This cover encloses the motor and electronics on top of a pipettor's column and holds the control panel.

Datum: middle of the column's upper front edge; y back, z up.

- Base: level plate, M3 threads at (±25, -12) and (±38, 15).
- Lowered over a motor 42.3 mm square, centred at y = 8.5, top at z = 93.
- Two rods with 9.5 mm heads rise through it at (±28, 26.5); a 4 mm tube at (-26, 14.5).
- Panel: 128 x 132 x 2 mm plus 0.3 mm film, leaning back 24°, front centre at y = -70, z = 72; M4 screws at ±56, ±58. A foam gasket behind its edge needs a 1 mm gap.
- Power socket: M12, rear face, x = 51, z = 72.
- 15 W of heat must escape.
- Room: x = ±70, z up to 180. Raised grip: 16 mm bar at y = -126, z = 16; leave 20 mm for fingers.
- Ethanol wiping. Any mould must pull straight; 200 a year.

The mould must open in one straight pull, so I draw the housing square to its sloping panel. The side walls have 0.6° of draft outside and 1° inside. Floor and back lie at 24° and 66° to the pull and release by themselves. Holes square to them would need slides, so they are milled afterwards: a 43.3 mm square for the motor, the rod, tube, screw and socket holes, and 36 vents of 3 mm. The vents lie in a low and a high band, so some warm air can rise out, but they carry little: with the inside 30 K warmer, air passes the 127 mm² of each band at about 0.14 m/s and takes 0.6 W along. The rest of the 15 W must leave through the walls and the base. About 0.08 m² of wall at 4 W/m²K passes 0.32 W/K, so 15 W without pause would warm the inside by nearly 50 K, less what the base leads away. The motor must therefore be switched off between strokes, and the temperature inside is to be measured before the mould is ordered.

PC-ABS is tough; its stand against ethanol is to be tested.

The side wall is 3.6 mm at the panel. It divides into a 1.7 mm rim and a 1.9 mm ledge for the gasket. Corner lands stand 1 mm above the ledge and set the gasket's gap. Threaded inserts go into 5 mm holes there. The 20 mm corner bosses are cored from behind, which avoids thick lumps and sink marks.

The lower front edge stays just over 20 mm from the raised grip.

CAD program (build123d, mm):

```python
"""Housing. Its origin is the middle of the column's upper front edge."""

from math import radians, tan
from build123d import *

CLEAR = {2: 2.4, 2.5: 2.9, 3: 3.4, 4: 4.5, 5: 5.5}
SIDES = (-1, 1)


def pairs(x, *ys):
    """Places to the left and right of the middle."""
    return [(s * x, y) for y in ys for s in SIDES]


def row(pitch, count, middle=0):
    return [middle + pitch * (k - (count - 1) / 2) for k in range(count)]


HEAD_W = 132
COLUMN_T = 35
SENSOR_X = -26
SCREW_Y = 8.5
MOTOR_W = 42.3
WIRE_AT = (SENSOR_X, 14.5)
WIRE_WAY = 5
HOUSING_SCREWS = pairs(25, -12) + pairs(38, 15)
RODS = pairs(28, 26.5)
HOUSING_H, HOUSING_R, HOUSING_WALL, HOUSING_EDGE, PANEL_TILT, PANEL_AT = 136, 10, 3, 1, 24, (0, -70, 72)
DRAFT, CORE_DRAFT = 0.6, 1
SIDE_WALL = 3.6
RIM = 1.7
GASKET_ROOM = 1
LAND_D = 8.6
PANEL_T = 2
OVERLAY_T = 0.3
PANEL_SEAT = OVERLAY_T + PANEL_T
BOSSES, BOSS_D, BOSS_CORE = pairs(60, -62, 62), 20, 16  # cored from behind
PANEL_SCREWS, INSERT_D, INSERT_L = pairs(56, -58, 58), 5, 4  # heat-set inserts
JACK_AT = (51, COLUMN_T, 72)  # barrel socket 5.5 x 2.5
MOTOR_GAP, MOTOR_GAP_R = MOTOR_W + 1, 4
FLOOR_HOLES = [(HOUSING_SCREWS, CLEAR[3]), (RODS, 10.8), ([WIRE_AT], WIRE_WAY)]
BACK_HOLES = [([JACK_AT[::2]], 12.2), ([(x, z) for z in row(7, 2, 28) + row(7, 2, 84) for x in row(7, 9)], 3)]  # socket and vents
UP = (0, 0, 1)
DOWNWARD = (0, 0, -1)
FRONT = (0, -1, 0)
BACK = (0, 1, 0)
ON, UNDER = (Align.CENTER, Align.CENTER, Align.MIN), (Align.CENTER, Align.CENTER, Align.MAX)
PANEL = Location(PANEL_AT, (90 - PANEL_TILT, 0, 0))


def at(x, y, z, out=UP):
    return Location(Plane((x, y, z), z_dir=out))


def flat(points, z, out=UP):
    """Places (x, y) on a level face."""
    return [at(x, y, z, out) for x, y in points]


def upright(points, y, out=FRONT):
    """Places (x, z) on a front or back face."""
    return [at(x, y, z, out) for x, z in points]


def drill(places, d, deep):
    with Locations(*places):
        Cylinder(d / 2, deep, align=UNDER, mode=Mode.SUBTRACT)


def box(w, y0, y1, z0, z1, x=0, mode=Mode.ADD):
    with Locations((x, (y0 + y1) / 2, z0)):
        Box(w, y1 - y0, z1 - z0, align=ON, mode=mode)


def face_outline(inset):
    with BuildSketch() as outline:
        RectangleRounded(HEAD_W - 2 * inset, HOUSING_H - 2 * inset, HOUSING_R - inset)
    return outline.sketch


def housing_body(inset, draft, floor=0):
    """Draws square to the panel; floor moves its floor and back inward."""
    with BuildPart() as body:
        with BuildSketch(Plane(PANEL)):
            add(face_outline(inset))
        extrude(amount=-HOUSING_H, taper=draft)
        box(2 * HEAD_W, -HOUSING_H, COLUMN_T - floor, floor, 2 * HOUSING_H, mode=Mode.INTERSECT)
    return body.part


def corner_cones(d, start):
    with BuildPart() as cones:
        with Locations(*[PANEL * p for p in flat(BOSSES, -start)]):
            Cone(d / 2 + HOUSING_H * tan(radians(CORE_DRAFT)), d / 2, HOUSING_H, align=UNDER)
    return cones.part


def housing_room():
    with BuildPart() as room:
        add(housing_body(SIDE_WALL, CORE_DRAFT, HOUSING_WALL))
        fillet(room.faces().sort_by(Axis.Y)[-1].edges() + room.faces().sort_by(Axis.Z)[0].edges(), HOUSING_EDGE)
        add(corner_cones(BOSS_D, PANEL_SEAT), mode=Mode.SUBTRACT)
        with BuildSketch(Plane(PANEL).offset(-PANEL_SEAT - GASKET_ROOM)):
            add(face_outline(RIM))
        extrude(amount=PANEL_SEAT + GASKET_ROOM, taper=-CORE_DRAFT)
        with Locations(*[PANEL * p for p in flat(PANEL_SCREWS, -PANEL_SEAT)]):
            Cylinder(LAND_D / 2, GASKET_ROOM, align=UNDER, mode=Mode.SUBTRACT)
            Cylinder(INSERT_D / 2, INSERT_L, align=UNDER)
    return room.part


def housing_shell():
    with BuildPart() as wells:
        add(corner_cones(BOSS_CORE, PANEL_SEAT + INSERT_L))
        add(housing_body(SIDE_WALL, -DRAFT), mode=Mode.INTERSECT)
    with BuildPart() as shell:
        add(housing_body(0, DRAFT))
        fillet(shell.faces().sort_by(Axis(PANEL))[-1].edges(), HOUSING_EDGE)
        add([housing_room(), wells.part], mode=Mode.SUBTRACT)
    return shell.part


with BuildPart() as housing:
    add(housing_shell())
    with BuildSketch():
        with Locations((0, SCREW_Y)):
            RectangleRounded(MOTOR_GAP, MOTOR_GAP, MOTOR_GAP_R)
    extrude(amount=HOUSING_WALL, mode=Mode.SUBTRACT)
    for places, d in FLOOR_HOLES:
        drill(flat(places, 0, DOWNWARD), d, HOUSING_WALL + HOUSING_EDGE)
    for places, d in BACK_HOLES:
        drill(upright(places, COLUMN_T, BACK), d, HOUSING_WALL)

result = housing.part
```
